Design the rail that runs along the front and the back of a laboratory robot's table. It spans 1,140 mm between the flat faces of two corner legs. Those faces are 30 mm wide, with an 8 mm nut slot down the middle; corner brackets below the rail join it to them.

An acrylic deck lies above, on a 6 mm strip. It has M5 threads facing down on the rail's centreline, at the middle and 450 mm to each side. The deck must be free to grow from its middle over a 20 K change.

Brackets, cross members and drive parts fix to the inner side and the underside, at places settled during assembly. The outer side is seen and wiped clean. Expect about 150 N spread along the length, with splashes. We need 40 a year.

The inner side and underside need fixings anywhere along them, while the outside must wipe clean. A stock 30 × 30 mm profile in 6063-T6 does both: two open slots, with the top and outer faces closed. It is sawn to 1,140 mm, drilled and anodised.

With its ends held fully square, 150 N would bend it by 150 × 1,140³ / (384 × 69,000 × 34,000) = 0.25 mm. The brackets hold it only as square as the legs stay, and these give a little. With ends free to turn it would be five times as much, 1.23 mm, so the sag lies between the two: at most about 1/900 of the length.

The deck's screws come from below, so none shows on top. A 10 mm opening at each lets the 8.5 mm head past the 8.2 mm slot mouth to sit on the core. The middle hole is 5.5 mm and locates the deck. The outer two are 6.6 mm, which gives an M5 screw 0.8 mm each way; acrylic outgrows the rail there by 47 × 10⁻⁶ × 450 × 20 = 0.42 mm.

The part in build123d (millimetres):

```python
"""Long rail. It is drawn along z from one end, its middle at z = 570; y is up, and x points to the table's inner side."""

import functools
import math
from build123d import *

TABLE_L = 1200
DECK_SCREW_X, DECK_SLIP = (-450, 0, 450), 6.6  # from below, seated on the rail's core: the middle screws locate the deck, the outer ones let it grow
BAR = 30  # 30 series profile, slot 8
INNER_X = TABLE_L / 2 - BAR
SLOT_8 = dict(mouth=8.2, lip=2.2, room=16.5, side=5, floor=8.5, depth=9)
CORE_D = 6.8
DIE_R = 0.4
CORNER_VOID = 4
CORNER_VOID_AT = 11.4
BEAM_ACCESS = 10
CLEAR = {2.5: 2.9, 3: 3.4, 4: 4.5, 5: 5.5, 8: 9}
X, Y, Z = Vector(1, 0, 0), Vector(0, 1, 0), Vector(0, 0, 1)
ON = (Align.CENTER, Align.CENTER, Align.MIN)
BELOW = (Align.CENTER, Align.CENTER, Align.MAX)


def at(x, y, z, up=Z, along=None):
    """A place whose z points along up, and whose x along the second direction."""
    return Plane((x, y, z), x_dir=along or (Y if abs(up.X) > 0.9 else X), z_dir=up).location


def drill(places, d, depth):
    """Holes from each place, against its z; a negative depth opens the room in front of it."""
    with Locations(*places):
        Cylinder(d / 2, abs(depth), align=BELOW if depth > 0 else ON, mode=Mode.SUBTRACT)


def outline(*points):
    with BuildSketch() as shape:
        with BuildLine():
            Polyline(*points, close=True)
        make_face()
    return shape.sketch


def slot_points(size, mouth, lip, room, side, floor, depth, shut=False):
    """A T-slot in the +x face of a square of that size; shut: the same room under a closed skin."""
    face = size / 2
    half = [(face - lip, room / 2), (face - side, room / 2), (face - depth, floor / 2)]
    half = half if shut else [(face + 1, mouth / 2), (face - lip, mouth / 2), *half]
    return half + [(x, -y) for x, y in half[::-1]]


def spun(points, angle, shift=(0, 0)):
    c, s = math.cos(math.radians(angle)), math.sin(math.radians(angle))
    return [(shift[0] + x * c - y * s, shift[1] + x * s + y * c) for x, y in points]


def ease(section):
    """Rounds the sharp corners of an extruded section, as its die has them."""
    edges = section.edges()
    sharp = []
    for corner in section.vertices():
        ways = [e.tangent_at(0 if (e @ 0 - Vector(corner)).length < 1e-5 else 1) for e in edges if min((e @ t - Vector(corner)).length for t in (0, 1)) < 1e-5]
        if len(ways) == 2 and abs(ways[0].dot(ways[1])) < 0.6:
            sharp.append(corner)
    fillet(sharp, DIE_R)


@functools.cache
def bar_section():
    """30 x 30, slots below and on the inner side, the outer faces smooth."""
    with BuildSketch() as section:
        RectangleRounded(BAR, BAR, 1.5)
        for angle in (0, 90, 180, 270):
            add(outline(*spun(slot_points(BAR, **SLOT_8, shut=angle in (90, 180)), angle)), mode=Mode.SUBTRACT)
        Circle(CORE_D / 2, mode=Mode.SUBTRACT)
        with GridLocations(2 * CORNER_VOID_AT, 2 * CORNER_VOID_AT, 2, 2):
            Circle(CORNER_VOID / 2, mode=Mode.SUBTRACT)
        ease(section)
    return section.sketch


with BuildPart() as rail:
    extrude(bar_section(), 2 * INNER_X)
    for x in DECK_SCREW_X:
        drill([at(0, BAR / 2, INNER_X + x, Y)], DECK_SLIP if x else CLEAR[5], BAR)
        drill([at(0, -BAR / 2, INNER_X + x, -Y)], BEAM_ACCESS, SLOT_8["side"])  # lets the head into the slot

result = rail.part
```
